At both ends of a small mains motor the enamelled coil ends must be kept from touching the metal round them, by one design used 200,000 times a year. Measured from the core's face, the coil ends fill a ring from 3 to 15.5 mm out, between radii 24.9 and 41.3 mm; a steel can of radius 23.0 mm runs through the middle, aluminium surrounds the ring from radius 42.7 mm, and more metal lies 18.5 mm out at the front end and 28.5 mm out at the rear. At the rear end only, wires leave through the far side, as does a thermal switch of 4 × 8 × 20 mm lying flat at radius 34 mm. At both ends the copper may reach 140 °C in service. Everything is varnished together for good.

Only 1.9 mm separates the coils from the can, so the insulation has to be a thin wall that holds its own shape. The cap is a ring-shaped trough, moulded in flame-retardant, glass-filled PBT, 1.1 mm thick at the floor and outer wall and 0.9 mm at the inner wall.

The inner wall keeps at least 0.25 mm from the can, and the outer wall stays inside the aluminium. Both lean by 0.16 mm over their height so that the part leaves the mould. At 14 mm deep, the trough covers the full coil end and stops 1.5 mm short of the core.

The floor is mostly open. Three spokes, each 8 mm wide, join the walls, and the windows between them run from radius 25.5 to 40.2 mm. The switch and the wires pass through wherever they fall between spokes. A spoke also gives the leads something to be taped to.

The part in FreeCAD (millimetres):

```python
"""Coil cap. Stands between the coil ends and the metal round them; the leads and the thermal switch pass its windows.

The origin is on the inside of the floor, 15.5 mm out from the core's face; z points towards the core.
"""

import math

import FreeCAD as App
import Part
from FreeCAD import Vector

SLOT_ROOT = 24.5
COIL_CAP_T, COIL_CAP_L, SPOKES, SPOKE_W = 1.1, 14, 3, 8
MAIN_COIL = (32.5, 41.3)


def outline(points):
    """A polygon of (r, z) in the XZ plane; a third number rounds that corner."""
    corners = [Vector(p[0], 0, p[1]) for p in points]
    arcs, ends = [], []
    for i, corner in enumerate(corners):
        if len(points[i]) < 3:
            arcs.append(None)
            ends.append((corner, corner))
            continue
        radius = points[i][2]
        back = (corners[i - 1] - corner).normalize()
        ahead = (corners[(i + 1) % len(corners)] - corner).normalize()
        half = back.getAngle(ahead) / 2
        inward = (back + ahead).normalize()
        start = corner + back * (radius / math.tan(half))
        end = corner + ahead * (radius / math.tan(half))
        middle = corner + inward * (radius / math.sin(half) - radius)
        arcs.append(Part.Arc(start, middle, end).toShape())
        ends.append((start, end))

    edges = []
    for i, arc in enumerate(arcs):
        if arc:
            edges.append(arc)
        edges.append(Part.LineSegment(ends[i][1], ends[(i + 1) % len(ends)][0]).toShape())
    return Part.Face(Part.Wire(edges))


def turned(points):
    """An outline of (r, z), revolved about z."""
    return outline(points).revolve(Vector(0, 0, 0), Vector(0, 0, 1), 360)


inner, outer, wall, lean = SLOT_ROOT - 0.15, MAIN_COIL[1] + 0.1, COIL_CAP_T, 0.16
cap = turned([(inner - wall + lean, -wall, 0.5), (outer + wall, -wall, 1), (outer + wall + lean, COIL_CAP_L), (outer + lean, COIL_CAP_L), (outer, 0, 0.5),
              (inner, 0, 0.5), (inner - lean, COIL_CAP_L), (inner - wall, COIL_CAP_L)])

base = Vector(0, 0, -wall)
windows = Part.makeCylinder(outer - 1.2, wall, base).cut(Part.makeCylinder(inner + 1.2, wall, base))
spoke = Part.makeBox(outer, SPOKE_W, wall, Vector(outer / 2, -SPOKE_W / 2, -wall))
for i in range(SPOKES):
    windows = windows.cut(spoke.rotated(Vector(0, 0, 0), Vector(0, 0, 1), i * 360 / SPOKES))

result = cap.cut(windows)
Part.show(result)
```
